The nose of a racing quadcopter has a side piece on the right that joins bottom and top plates, protects the flight camera and lets it tilt. Datum: the centre between the motors at ground level; x right, y forward, z up, in mm.
- Bottom plate: upper face at z 15, M3 screws from below at (13.5, 50) and (13.5, 75.8), reaching 5.5 and 3.5 mm above it.
- Top plate: underside at z 44.5, ending at y 55.4, M3 screw from above at (13.5, 50.5), reaching 5.5 mm down.
- Camera: 20 wide, on the centreline, with a 0.5 washer beside it. It pivots on an M2 screw at y 62, z 28.3, with a second one 6 behind it, and tilts from level to 45° up.
- Two cross tubes end at x 10.5, at (y 60, z 45.2) and (y 45, z 33), each taking an M3 screw from outside.

An action camera on the tubes pulls with 16 N; crashes hit harder. Propellers pass beyond x 24.5. 400 a year.

Three M3 threads run into the edges of this piece, and crashes pull at them. I mill it from 7075-T6: at 6 mm thick it leaves 1.5 mm beside each thread, and the metal is strong enough for that. It ends at x 16.5, so that screw heads on its outside still clear the propellers.

The foot runs from y 46 to 78.8. Its front end is a toe only 4 mm high, which keeps the view open, and its thread goes right through.

The camera's pivot is a plain 2.2 mm hole. The second screw runs in an arc slot of 6 mm radius and 45°, so the slot's ends are the stops. Both are sunk 3 mm from outside. That protects the heads and lets a 6 mm screw reach 2.5 mm into the camera.

In front of the top plate the cheek rises to z 48 and surrounds the upper tube's screw. Two windows take out weight between the screws. Apart from the camera's slot, which needs a 2 mm cutter, inner corners have a radius of at least 1.6 mm for a 3 mm one. The outer edges are chamfered 0.5 mm.

The part in FreeCAD (millimetres):

```python
"""Right cheek."""

import math

import FreeCAD as App
import Part
from FreeCAD import Vector

ARM_Z, ARM_T, PLATE_T, BAY = 15, 5, 2.5, 22
DECK_Z = ARM_Z + ARM_T
FLOOR_Z = DECK_Z + PLATE_T
TOP_Z = FLOOR_Z + BAY
M3_HOLE = 3.2
M2_HOLE = 2.2
POST_X = 13.5
CHEEK_X, CHEEK_T, CHEEK_RELIEF, CHEEK_CHAMFER = 10.5, 6, 1.5, 0.5
CHEEK_OUTLINE = [(46, ARM_Z, 0.8), (78.8, ARM_Z, 0.8), (78.8, 19, 1.2), (72.8, 19, 1.6), (72.8, 33, 12), (69, 42.5, 2), (62, 48, 1.5), (56.8, 48, 0.8),
                 (56.8, TOP_Z, 1.6), (45, TOP_Z, 1.5), (41, 35, 4), (41, 30, 4), (46, 24, 4)]
CHEEK_WINDOWS = [[(54.5, 33, 1.6), (69, 33, 1.6), (66, 40, 1.6), (54.5, 40, 1.6)], [(60, 18.5, 1.6), (69, 18.5, 1.6), (69, 28, 1.6)]]
CHEEK_BAR = [(66, 21.5, 1.6), (78, 21.5, 0), (78, 41, 0), (66, 41, 1.6)]  # where the inner face is relieved
CHEEK_TOP_SCREW, CHEEK_FOOT_SCREWS, CHEEK_THREAD = 50.5, [50, 75.8], 6.5
CROSS_TUBES = [(60, 45.2), (45, 33)]
CAMERA_Y = 62
CAMERA_Z = 28.3
CAMERA_RANGE = 45
CAMERA_PIN = 6
CAMERA_RECESS_D = 5
CAMERA_RECESS = 3
X, UP, DOWN = Vector(1, 0, 0), Vector(0, 0, 1), Vector(0, 0, -1)


def outline(corners):
    """A face through corners (y, z, radius), on the cheek's inner side."""
    points = [Vector(CHEEK_X, y, z) for y, z, radius in corners]
    starts, ends, arcs = [], [], []
    for i, (y, z, radius) in enumerate(corners):
        point = points[i]
        if not radius:
            starts.append(point)
            ends.append(point)
            arcs.append(None)
            continue
        back = (points[i - 1] - point).normalize()
        ahead = (points[(i + 1) % len(points)] - point).normalize()
        half = back.getAngle(ahead) / 2
        start = point + back * (radius / math.tan(half))
        end = point + ahead * (radius / math.tan(half))
        middle = point + (back + ahead).normalize() * (radius / math.sin(half) - radius)
        starts.append(start)
        ends.append(end)
        arcs.append(Part.Arc(start, middle, end).toShape())
    edges = []
    for i, arc in enumerate(arcs):
        edges.append(Part.makeLine(ends[i - 1], starts[i]))
        if arc:
            edges.append(arc)
    return Part.Face(Part.Wire(edges))


def camera_slot(width, x):
    """The arc in which the camera's second screw runs, in (y, z)."""
    def at(radius, degrees, along=0):
        a = math.radians(degrees)
        return Vector(x,
                      CAMERA_Y + radius * math.cos(a) - along * math.sin(a),
                      CAMERA_Z + radius * math.sin(a) + along * math.cos(a))

    first, last = 180, 180 + CAMERA_RANGE
    middle = (first + last) / 2
    r = width / 2
    inner, outer = CAMERA_PIN - r, CAMERA_PIN + r
    arcs = [Part.Arc(at(outer, first), at(outer, middle), at(outer, last)),
            Part.Arc(at(outer, last), at(CAMERA_PIN, last, r), at(inner, last)),
            Part.Arc(at(inner, last), at(inner, middle), at(inner, first)),
            Part.Arc(at(inner, first), at(CAMERA_PIN, first, -r), at(outer, first))]
    return Part.Face(Part.Wire([arc.toShape() for arc in arcs]))


outside = CHEEK_X + CHEEK_T
cheek = outline(CHEEK_OUTLINE).extrude(X * CHEEK_T)
rim = [e for e in cheek.Edges if e.BoundBox.XMin > outside - 0.01]
cheek = cheek.makeChamfer(CHEEK_CHAMFER, rim)

cuts = [outline(CHEEK_BAR).extrude(X * CHEEK_RELIEF)]
for window in CHEEK_WINDOWS:
    cuts.append(outline(window).extrude(X * CHEEK_T))
cuts.append(camera_slot(M2_HOLE, CHEEK_X).extrude(X * CHEEK_T))
cuts.append(camera_slot(CAMERA_RECESS_D, outside - CAMERA_RECESS).extrude(X * CAMERA_RECESS))
cuts.append(Part.makeCylinder(M2_HOLE / 2, CHEEK_T, Vector(CHEEK_X, CAMERA_Y, CAMERA_Z), X))
cuts.append(Part.makeCylinder(CAMERA_RECESS_D / 2, CAMERA_RECESS, Vector(outside - CAMERA_RECESS, CAMERA_Y, CAMERA_Z), X))
for y, z in CROSS_TUBES:
    cuts.append(Part.makeCylinder(M3_HOLE / 2, CHEEK_T, Vector(CHEEK_X, y, z), X))

screws = [(Vector(POST_X, CHEEK_TOP_SCREW, TOP_Z), DOWN)]
screws += [(Vector(POST_X, y, ARM_Z), UP) for y in CHEEK_FOOT_SCREWS]
for point, direction in screws:
    cuts.append(Part.makeCylinder(3 / 2, CHEEK_THREAD, point, direction))  # M3
    cuts.append(Part.makeCylinder(2.5 / 2, CHEEK_THREAD + 1.5, point, direction))

for tool in cuts:
    cheek = cheek.cut(tool)

result = cheek.removeSplitter()
Part.show(result)
```
